A hand-turned valve shuts off one finger's air in an exercise glove, and this is its fixed part, carried only by two soft tubes of 4 mm bore, in line on either side. From the point where the turning axis crosses the tubes' axis, it takes a soft sealing sleeve 7.3 mm across from -4.5 to +2.6 mm, with two teeth 2 mm wide and 1 mm long below it, and a turning plug with a 6.9 mm collar above, two lugs 35° wide and 2 mm high under its hub at +6.65 mm, and hooks 5.5 mm across on a 4.5 mm neck that catch at -6.65 mm. The plug turns exactly 90° with up to 80 N mm, the sleeve presses outward with 0.5 MPa, the air reaches +150 kPa, the larger tube swells to 8.5 mm over its end, and 100,000 are wanted yearly.

Polypropylene suits a small pressure body that is snapped together, and it moulds cheaply with the cores this shape needs: one for the seat and one for each airway.

The seat is 7.2 mm across, which grips the sleeve by 0.1 mm. In a 9.4 mm barrel that leaves 1.1 mm of wall, and 0.5 MPa stresses it to only 0.5 × 3.6 / 1.1 = 1.6 MPa. Two pockets in the floor take the teeth, so the sleeve can't turn with the plug. Below, the bore narrows to 4.8 mm, and the plug's hooks spring out under that edge.

The rim widens to 10.4 mm and carries two notches of 125°, which is the 35° lug plus its 90° of travel.

Each port ends in a 7 mm barb, 5 mm at its crest, with a 2.5 mm airway. The barbs start 5.6 mm from the axis, beyond the 5.2 mm radius of the rims, so that the swollen tube end stays clear of them.

The model, in FreeCAD:

```python
"""Stopcock body. A barrel with two barbed ports; the notches in its rim end the plug's quarter turn."""

import math
import FreeCAD as App
import Part
from FreeCAD import Vector

DRAFT, LEAD_IN, PLAY, ROOT_R = 1, 0.3, 0.15, 0.4  # of all mouldings
BARB_D, BARB_SHANK, BARB_NOSE, BARB_L, AIRWAY = 5, 4.5, 4.4, 7, 2.5
BARB_TIP, BARB_LEAD = 3.6, 0.7  # the lead-in, which enters the bore freely
BARREL_D, BARREL_H, BARREL_RIM_D, BARREL_RIM_H = 9.4, 13, 10.4, 1.4
PORT_D, PORT_L = 6.4, 5.6
SEAT_D = 7.2
LINER_FLOOR = -4.5
LINER_TOP = 2.6
TOOTH_W = 2
TOOTH_H = 1
NECK_D = 4.5
LEDGE_D = 4.8
LUG_W, LUG_H, QUARTER_TURN = 35, 2, 90  # the stops: two lugs, so many degrees wide, in notches of the rim

X, Y, Z = Vector(1, 0, 0), Vector(0, 1, 0), Vector(0, 0, 1)


def lean(depth):
    """What a mould's draft takes off a face over that depth."""
    return depth * math.tan(math.radians(DRAFT))


def turned(profile, axis=Y, sweep=360):
    """A body of revolution from its (radius, station) profile, about y or z."""
    points = [X * radius + axis * station for radius, station in profile]
    face = Part.Face(Part.makePolygon(points + points[:1]))
    return face.revolve(Vector(), axis, sweep)


def barb(root):
    """The profile of a barb from its root to its tip."""
    crest = root + BARB_L / 2
    return [(BARB_SHANK / 2, root), (BARB_SHANK / 2, crest), (BARB_D / 2, crest), (BARB_NOSE / 2, root + BARB_L - BARB_LEAD), (BARB_TIP / 2, root + BARB_L)]


def sector(start, sweep, inside, outside, low, high):
    """Part of a ring about z, from one angle on."""
    arc = turned([(inside, low), (outside, low), (outside, high), (inside, high)], Z, sweep)
    return arc.rotated(Vector(), Z, start)


def teeth(width, bore):
    """Where a liner's two teeth lie in the floor of its seat."""
    base = Vector(0, 0, LINER_FLOOR - TOOTH_H)
    ring = Part.makeCylinder((SEAT_D - PLAY) / 2, TOOTH_H, base).cut(Part.makeCylinder(bore / 2, TOOTH_H, base))
    slab = Part.makeBox(2 * SEAT_D, width, TOOTH_H, base - Vector(SEAT_D, width / 2, 0))
    return ring.common(slab).Solids


top, r, rim, ledge = BARREL_H / 2, BARREL_D / 2, BARREL_RIM_D / 2, LEDGE_D / 2
mouth = SEAT_D / 2 + lean(top - LINER_TOP)
barrel = turned([(0, -top), (rim, -top), (rim, BARREL_RIM_H - top), (r, BARREL_RIM_H - top), (r, top - LUG_H - 1), (rim, top - LUG_H - 1), (rim, top), (0, top)], Z)
roots = [e for e in barrel.Edges if isinstance(e.Curve, Part.Circle) and abs(e.Curve.Radius - r) < 1e-6]
barrel = barrel.makeFillet(ROOT_R, roots)
port = turned([(0, 0), (PORT_D / 2, 0), (PORT_D / 2, PORT_L), *barb(PORT_L), (0, PORT_L + BARB_L)])
seat = turned([(0, -top), (ledge, -top), (ledge, LINER_FLOOR - LEAD_IN), (ledge + LEAD_IN, LINER_FLOOR), (SEAT_D / 2, LINER_FLOOR),
               (SEAT_D / 2, LINER_TOP), (mouth, top - LEAD_IN), (mouth + LEAD_IN, top), (0, top)], Z)
notches = [sector(turn - LUG_W / 2, QUARTER_TURN + LUG_W, 1, rim + 1, top - LUG_H, top) for turn in (0, 180)]
pockets = teeth(TOOTH_W + PLAY, NECK_D)
airway = Part.makeCylinder(AIRWAY / 2, 2 * (PORT_L + BARB_L), Vector(0, -PORT_L - BARB_L, 0), Y)

body = barrel.multiFuse([port, port.rotated(Vector(), Z, 180)]).removeSplitter()
for tool in [seat, *notches, *pockets, airway]:
    body = body.cut(tool)

result = body.removeSplitter()
Part.show(result)
```
